Please draw the outer cover for the left of a robot's shoulder. It turns with the upper arm and overlaps the upper arm's own shell.

Datum: the shoulder axis, with y outward from the middle plane, z up the arm and +x to the front.
- Driven cheek: outer face at y 41.5, two M2.5 threads at x ±12, z 0.
- Shell beneath: half width 42.8 at z 78, 40.5 at z 158. It holds a rubber sleeve of 2.8 mm bore at x −0.5, z 142, from y 37.4 to 40.9.
- Shoulder bracket and its plates: don't turn with the cover, and reach y 36. A lug on one plate, within 28.5 mm of the axis, reaches y 40. The arm swings about 100° each way past them.
- Cable loop, 7.6 mm thick: lies against the back, on the middle plane, from z 30 to 90 when the arm is folded back.
- Adhesive disc, 40 × 0.6 mm, on the axis.

No fastener may show. Keep within 52 mm of the middle plane. Moulds open straight; 1,000 a year.

The cover is a moulded ABS half shell, 1.8 mm thick. Its outside lies 2.1 mm beyond the shell beneath, which leaves a 0.3 mm gap.

Two countersunk M2.5 screws, one each side of the axis, hold it. Posts of 7 mm stand on the cheek under them, so tightening doesn't bend the face, and the 40.4 mm recess for the disc hides both heads. That leaves the long tail free, so a 2.9 mm peg at z 142 pushes into the sleeve; its core is hollow, which avoids a thick lump behind the visible face.

Round the fixed bracket the cover is cut away up to y 37.1, 1.1 mm clear of the plates for most of the swing. Two places are tighter. With the arm folded right back, a plate's edge passes the cut's sloping edge near z 29. A corner at z 27 would leave 0.2 mm there, and a moulded cover might rub, so the cut's corner lies at z 30, which leaves 0.9 mm. On the way, the lug passes the inside of the back facet near z 8, where the full wall would also leave only 0.2 mm. The inside is therefore relieved to 29 mm from the axis up to y 40.5, which leaves 0.5 mm and a wall of 1.3 mm. A slot in the back, 10.5 to 11.5 mm to this side of the middle, takes the cable loop. The cover's outer edges lean 3° so that the mould shuts there without slides.

The part in FreeCAD (millimetres):

```python
"""Shoulder cover left."""

import math
import FreeCAD as App
import Part
from FreeCAD import Vector

CLEARANCE = {2: 2.4, 2.5: 2.9, 3: 3.4, 4: 4.5, 5: 5.5}
SUNK_HEAD = 2.24  # ISO 10642: head diameter over thread diameter


def rounded(points, radii):
    """A closed wire through flat points, each corner with its radius."""
    ends = []
    for k, (p, r) in enumerate(zip(points, radii)):
        if not r:
            ends.append((p,))
            continue
        a = (points[k - 1] - p).normalize()
        b = (points[(k + 1) % len(points)] - p).normalize()
        half = a.getAngle(b) / 2
        middle = (a + b).normalize()
        ends.append((p + a * (r / math.tan(half)), p + middle * (r / math.sin(half) - r), p + b * (r / math.tan(half))))
    edges = []
    for here, there in zip(ends, ends[1:] + ends[:1]):
        if len(here) == 3:
            edges.append(Part.Arc(*here).toShape())
        if (there[0] - here[-1]).Length > 1e-6:
            edges.append(Part.LineSegment(here[-1], there[0]).toShape())
    return Part.Wire(edges)


def bar(points, start, end):
    """An outline through points (y, z) or (y, z, corner radius), as a solid from start to end along x."""
    wire = rounded([Vector(start, p[0], p[1]) for p in points], [p[2] if len(p) > 2 else 0 for p in points])
    return Part.Face(wire).extrude(Vector(end - start, 0, 0))


def sunk(x, z, level, size, depth):
    """A drill for a countersunk screw, going down along -y from the level."""
    r, head = CLEARANCE[size] / 2, round(SUNK_HEAD * size, 2) / 2
    section = [(0, 1), (head, 1), (head, 0), (r, r - head), (r, -depth), (0, -depth), (0, 1)]
    face = Part.Face(Part.makePolygon([Vector(x + u, level + v, z) for u, v in section]))
    return face.revolve(Vector(x, level, z), Vector(0, 1, 0), 360)


WALL, SEAM, DRAFT = 1.8, 0.1, 0.02  # draft as a slope
SHUT_DRAFT = 3  # degrees: edges at which the mould's halves shut on each other lean this far
BADGE_D = 40
CAP_T = 0.6
UPPER_ROWS = [(62, 0, 34.5, 28, 26, 43, -6, 18, -31, 4), (78, 0, 47, 19.5, 26, 42.8, -5.5, 18, -31, 4), (158.5, -0.675, 48, 19, 25.5, 40.5, -3, 16.5, -30.5, 4)]
SHOULDER_ROWS = [(0, 0, 33, 40, 26.5, 46.5, -26.5, 40, -33, 4), (22, 0, 33.5, 39.5, 27, 46.3, -20, 37.5, -29.5, 4), (46, 0, 35, 35, 27, 45.8, -9.5, 24, -32, 5)]
SHOULDER_LAP = 2.1  # the white cover lies this far outside the black shell
SHOULDER_EDGE = [(60, -40), (60, 64.6), (29, 64.6, 8), (12.7, 80.9, 24), (2.7, 157.1, 5), (-45, 187.4), (-45, -40)]
SHOULDER_WINDOW = [(37.1, -60), (37.1, 30, 10), (31.5, 43, 3), (-5, 45), (-5, -60)]  # y, z: open round the shoulder drum
STOP_RELIEF = (36, 40.5, 58.2)  # from y, to y, and diameter: room inside the back facet for the lug on the fixed plate
LOOP_RELIEF = [(11.5, 30), (10.5, 90, 8), (-5, 91), (-5, 30)]  # y, z: a slot in the back of cover and shell, in which the cable loop lies when the arm is folded back
BADGE_SCREWS, BADGE_SEAT = [(-12, 0), (12, 0)], 41.5  # under the disc
PEG_AT, PEG_D, PEG_TIP = (-0.5, 142), 3, 37.4  # a peg in a grommet holds the tail of the shoulder cover on the shell


def inset(points, depth):
    """An open run of points from the front to the back, moved inward; its ends pass the parting."""
    lines = []
    for a, b in zip(points, points[1:]):
        u = (b - a).normalize()
        lines.append((a + Vector(-u.y, u.x, 0) * depth, u))
    inner = [p + u * ((q - p).cross(v).z / u.cross(v).z) for (p, u), (q, v) in zip(lines, lines[1:])]

    def foot(p, u):
        return p + u * ((-2 - abs(depth) / 2 - p.y) / u.y)

    return [foot(*lines[0]), *inner, foot(*lines[-1])]


def faceted(row, depth):
    z, slope, front, front_y, side_front, width, side_back, back_y, back, r = row
    run = [(front, 0), (front - DRAFT * front_y, front_y), (side_front, width), (side_back, width), (back + DRAFT * back_y, back_y), (back, 0)]
    points = inset([Vector(x, y, 0) for x, y in run], depth)
    return rounded([Vector(p.x, p.y, z + slope * p.x) for p in points], [0, *[r - depth] * 4, 0])


def shoulder_body(depth):
    wires = [faceted(row, depth) for row in SHOULDER_ROWS] + [faceted(row, depth - SHOULDER_LAP) for row in UPPER_ROWS]
    quarter = Part.Face(wires[0]).common(Part.makePlane(60, 70, Vector(0, -10, 0))).Faces[0]
    return Part.makeLoft(wires, True, True).fuse(quarter.revolve(Vector(0, 0, 0), Vector(0, 1, 0), 180))


def post(x, z, y0, y1, d, taper=DRAFT):
    """A round post along y that widens from d at y0."""
    return Part.makeCone(d / 2, d / 2 + taper * (y1 - y0), y1 - y0, Vector(x, y0, z), Vector(0, 1, 0))


def drafted(outline, y0, y1, angle):
    """A prism along y that narrows by the draft of the covers' edges; the outline runs anticlockwise in x and z."""
    points = [Vector(p[0], p[1], 0) for p in outline]
    radii = [p[2] if len(p) > 2 else 0 for p in outline]
    wires = []
    for y in (y0, y1):
        d = (y - y0) * math.tan(math.radians(angle))
        corners, rounds = [], []
        for k, (p, r) in enumerate(zip(points, radii)):
            u = (p - points[k - 1]).normalize()
            v = (points[(k + 1) % len(points)] - p).normalize()
            turn = u.cross(v).z
            q = p + (v - u) * (d / turn)
            corners.append(Vector(q.x, y, q.y))
            rounds.append(r - math.copysign(d, turn) if r else 0)
        wires.append(rounded(corners, rounds))
    return Part.makeLoft(wires, True, True)


def make_shoulder_cover_left():
    face = SHOULDER_ROWS[0][5]
    part = shoulder_body(0).cut(shoulder_body(WALL))
    part = part.common(drafted(SHOULDER_EDGE, SEAM, 50, SHUT_DRAFT))
    for tool in (bar(SHOULDER_WINDOW, -60, 60), bar(LOOP_RELIEF, -60, -20), post(0, 0, *STOP_RELIEF, -DRAFT)):
        part = part.cut(tool)
    for x, z in BADGE_SCREWS:
        part = part.fuse(post(x, z, BADGE_SEAT, face - 1.2, 7))
    part = part.fuse(post(*PEG_AT, PEG_TIP, 50, PEG_D - 0.1).common(shoulder_body(WALL / 2)))
    part = part.cut(post(*PEG_AT, PEG_TIP - 1, 50, 1.4, -DRAFT).common(shoulder_body(WALL + 0.2)))
    part = part.cut(Part.makeCylinder((BADGE_D + 0.4) / 2, CAP_T + 1, Vector(0, face - CAP_T, 0), Vector(0, 1, 0)))
    for x, z in BADGE_SCREWS:
        part = part.cut(sunk(x, z, face - CAP_T, 2.5, 5))
    return part.removeSplitter()


result = make_shoulder_cover_left()
Part.show(result)
```
